Round the four sides of a padded chair back runs a cloth cover piece, which I'd like you to design. Take the pad's centre in the plane of the chair's two uprights as datum.

With the other cover pieces on, the pad is 306 mm square with 27 mm corners. Its front face lies 30.5 mm ahead of the datum and its rear face 20.5 mm behind it; the front edge is rounded to 15 mm and the rear edge to 6 mm, and the seams lie on these rounds. The front cover's seam lies 26 mm ahead of the datum and the rear cover's 19 mm behind it. You join both.

At the lower side two 20 mm tubes enter the pad, 75 mm left and right of centre. Between them lies a steel strap 20 mm wide, with two screws that are undone from below to take the back off. Tubes, strap and screws must pass or be reached freely.

The cover is stretched on tight, and hands grip it whenever the chair is moved. Joints in the cloth shouldn't catch the eye. 800 a year.

A straight strip of woven fabric, 1 mm thick, can follow the square if its ends are sewn together into a ring. It covers the 45 mm of depth between the two seams, which takes about 46.5 mm of cloth over the rounded edges, and makes the pad 308 mm square.

The ring has one closing seam. I put it on the lower side, where it is hidden from anyone standing by the chair, 105 mm from the centre. That is on the straight, clear of the corner, which starts at 126 mm.

The lower side also has a window for the frame. It is a slot 172 mm long and 22 mm wide with round ends, centred on the uprights. It leaves 1 mm round each tube and 1 mm on either side of the strap, and it keeps both screws within reach. From its end to the closing seam there are 19 mm of whole cloth, so neither weakens the other.

The window starts as a slit, whose lips are turned in and glued to the foam, so no raw edge shows.

The part in CadQuery (millimetres):

```python
"""Back band. The window is a slit whose lips are turned in and glued to the foam; they are left undrawn.
The origin is the pad's centre in the plane of the uprights; y points up the back, z ahead."""

import cadquery as cq

TUBE_D = 20
UPRIGHT_X = 75
CLOTH = 1
SEAM_W, SEAM_DEPTH = 0.6, 0.3  # the seam that closes each band to a ring
SEAT_D = 416
BACK_W, BACK_CORNER = 304, 26  # of the foam, inside the cloth
FRONT_FOAM = 15
FRONT_EDGE = 14
FRONT_SEAM = 26
REAR_FOAM = 5
REAR_EDGE = 5
REAR_SEAM = -19
RIM, WINDOW_W, BAND_SEAM_X = 8, 22, 105  # the strap and its screw heads lie sunk in a window in the foam's rim
FRONT_CORE, REAR_CORE = 25, 4  # birch plywood
CHANNEL_DEPTH = 20.5
CORE_W = BACK_W - 2 * RIM
GLUE_Z = TUBE_D / 2 - CHANNEL_DEPTH  # the core's glue line, from the plane of the uprights
CORE_REAR = GLUE_Z - REAR_CORE
CORE_EDGE = cq.Plane(origin=(0, -CORE_W / 2, 0), xDir=(1, 0, 0), normal=(0, -1, 0))  # in the pad: the core's lower edge, z pointing down and out


def closing_seam(place, under):
    """The fine furrow where a band's ends are sewn together, out from place along its y; under is what stays."""
    return cq.Workplane(place).box(SEAM_W, SEAT_D, SEAT_D, centered=(True, False, True)).cut(under)


def back_pad(layers):
    """The back's shape under the panels (0), under the band (1) or over the band (2)."""
    grow = layers * CLOTH
    return (
        cq.Workplane("XY", origin=(0, 0, CORE_REAR - REAR_FOAM - grow))
        .rect(BACK_W + 2 * grow, BACK_W + 2 * grow)
        .extrude(REAR_FOAM + REAR_CORE + FRONT_CORE + FRONT_FOAM + 2 * grow)
        .edges("|Z")
        .fillet(BACK_CORNER + grow)
        .faces(">Z")
        .edges()
        .fillet(FRONT_EDGE + grow)
        .faces("<Z")
        .edges()
        .fillet(REAR_EDGE + grow)
    )


def window():
    """Room for the uprights and their strap, from the core's lower edge outward."""
    return cq.Workplane(CORE_EDGE).slot2D(2 * UPRIGHT_X + WINDOW_W, WINDOW_W).extrude(CORE_W)


between_seams = (
    cq.Workplane("XY", origin=(0, 0, REAR_SEAM))
    .rect(SEAT_D, SEAT_D)
    .extrude(FRONT_SEAM - REAR_SEAM)
)
seam_place = cq.Plane(origin=(BAND_SEAM_X, 0, 0), xDir=(-1, 0, 0), normal=(0, 0, 1))

band = (
    back_pad(2)
    .cut(back_pad(1))
    .intersect(between_seams)
    .cut(window())
    .cut(closing_seam(seam_place, back_pad(2 - SEAM_DEPTH / CLOTH)))
)

result = band
```
